Under the clear front film of a lab instrument's control panel we need a layer that bonds it to the sloped metal cover and lets its keys move. Measure x and y in mm from the cover's lower left corner, along the slope.

The film covers x 27 to 221, y 77 to 178, with nearly sharp corners. It has four raised pillows, 17 x 17 with 2.5 corner radii, at x=49, 99, 178 and 198, all y=100, each hollow by 0.25. A pad 0.125 thick is bonded under each pillow. The switch stems end level with the cover's outer face, and the pad must hang 0.25 above them. A two-digit display shows through at (74,100), 30 x 17; its window, 30 x 22, is bonded to this layer from behind. Liquid must not creep in from the edge. 200 a year.

The stack of heights settles the thickness. A pillow's hollow of 0.25 mm less a pad of 0.125 mm leaves the pad 0.125 mm above this layer's top face. To hang 0.25 mm over the switch it needs another 0.125 mm, and the adhesive counts in that.

I take double-coated PET tape, 0.125 mm thick without its liners: a film of 0.025 mm with 0.05 mm of adhesive on each face. A film of 0.125 mm with the same adhesive would be 0.225 mm thick, and hang the pad 0.35 mm over the switch. It follows the front film's whole outline, so the bond is closed all round and seals the edge. Laser cutting needs no die, which suits 200 a year.

Each key gets an opening of the pillow's own size, 17 x 17 mm, so the film is free to flex right to its embossed edge. The two right-hand keys still have a 3 mm web between them. The display opening is 30 x 17 mm, which leaves the window a bonding strip 2.5 mm high above and below the digits.

The model, in FreeCAD:

```python
"""Keypad. The spacer under the overlay, adhesive on both faces. It leaves the keys free to flex."""

import FreeCAD as App
import Part
from FreeCAD import Vector

KEYPAD = (27, 221, 77, 178)
KEY_UP, KEY_X, KEY_SIZE = 100, (49, 99, 178, 198), 17
KEYPAD_T = 0.125
DISPLAY_X, DISPLAY_OPENING = 74, (30, 17)


def rect(x0, x1, y0, y1, r):
    """A rectangle as thick as the keypad, its corners rounded to the radius."""
    plate = Part.makeBox(x1 - x0, y1 - y0, KEYPAD_T, Vector(x0, y0, 0))
    corners = [e for e in plate.Edges if abs(e.Vertexes[0].Z - e.Vertexes[1].Z) > KEYPAD_T / 2]
    return plate.makeFillet(r, corners)


def centred(x, y, wide, high, r):
    return rect(x - wide / 2, x + wide / 2, y - high / 2, y + high / 2, r)


KEYPAD_OUTLINE = rect(*KEYPAD, 0.5)  # the formed film is trimmed by straight cuts, so its corners are only nipped
KEY_FIELDS = [centred(x, KEY_UP, KEY_SIZE, KEY_SIZE, 2.5) for x in KEY_X]
KEYPAD_OPENINGS = [centred(DISPLAY_X, KEY_UP, *DISPLAY_OPENING, 1), *KEY_FIELDS]

film = KEYPAD_OUTLINE
for opening in KEYPAD_OPENINGS:
    film = film.cut(opening)

result = film
Part.show(result)
```
